Design the heating element for one pole of a motor overload relay. It carries the motor current and warms a bimetal strip, giving about 2 W at 4 A; the whole pole may lose 2.5 W.

The strip is upright, 6 mm wide and 1 mm thick. Heights are from its root:
- A mica sleeve, 0.25 mm thick, insulates the strip up to 24.4 mm. Above it the strip is bare, and there the current passes into it. A slide crosses at 29.3 mm.
- The output terminal is a flat brass leg, 5 mm wide, whose face stands 6.6 mm behind the strip's middle. It starts 4.5 mm up.
- Chamber walls stand 5.4 and 7.2 mm from the strip's middle plane. The strip bends toward the farther one, by 2.1 mm at 26 mm height.

The strip runs 150 K above cabinet air of up to 55 °C; the element is hotter still and must follow the strip without breaking. Quantity: 600,000 a year, three per relay.

Two watts at 4 A means 2 / 4² = 0.13 ohm, far more than a short copper or brass conductor gives. Nichrome has the resistance and stands the heat. About 135 mm of 1.2 mm wire gives 1.1e-6 x 0.135 / 1.13e-6 = 0.13 ohm, so 2.1 W.

That length is wound flat round the sleeve in twelve half turns, each rising 1.8 mm. The wire is bare. Neighbouring turns on one side are 3.6 mm apart, which leaves 2.4 mm of air; touching turns would short part of the resistance. The tightest place is at the lower end: the first turn round the strip's back edge passes the upright tail with only 0.5 mm of air. Brazing filler must not bridge that gap, as it would short about 24 mm of the wire.

The last leg lies 25.6 mm up, above the sleeve, and 0.25 mm closer in, so it rests on the bare strip for welding. At the lower end the wire runs back and turns up, with 3 mm lying straight along the terminal's leg for brazing.

The terminal stands still while the strip bends, and the turns between them give. A wire bender forms the whole shape from one length.

The model, in build123d:

```python
"""Heater."""

from build123d import *

STRIP_T = 1
STRIP_W = 6
STRIP_Y = 17.5
SLEEVE_T, WIRE_D, HEATER_Z, HEATER_RISE, HALF_TURNS = 0.25, 1.2, 4, 1.8, 12
LEG_Y = 24.1


def heater_path():
    """From the tail on the output terminal, round the sleeve, to the weld on the bare tip."""
    x, y, z = STRIP_T / 2 + SLEEVE_T + WIRE_D / 2, STRIP_W / 2, HEATER_Z
    tail = LEG_Y - STRIP_Y - WIRE_D / 2
    with BuildLine() as path:
        FilletPolyline((x, tail, z + 4.5), (x, tail, z), (x, -y, z), radius=1.5)
        for n in range(HALF_TURNS):
            s = (-1) ** n
            a = Vector(s * x, -s * y, z + n * HEATER_RISE)
            b = Vector(-s * (x - SLEEVE_T * (n == HALF_TURNS - 1)), -s * y, a.Z + HEATER_RISE)
            TangentArc(a, b, tangent=(0, -s, 0))
            Line(b, b + (0, s * STRIP_W, 0))
    return path.wire()


path = heater_path()
diameter = WIRE_D
point = 0

with BuildPart() as wire:
    with BuildSketch(Plane(path @ 0, z_dir=path % 0)):
        Circle(diameter / 2)
    sweep(path=path)
    if point:
        chamfer(wire.faces().filter_by(GeomType.PLANE).edges(), point)

result = wire.part
```
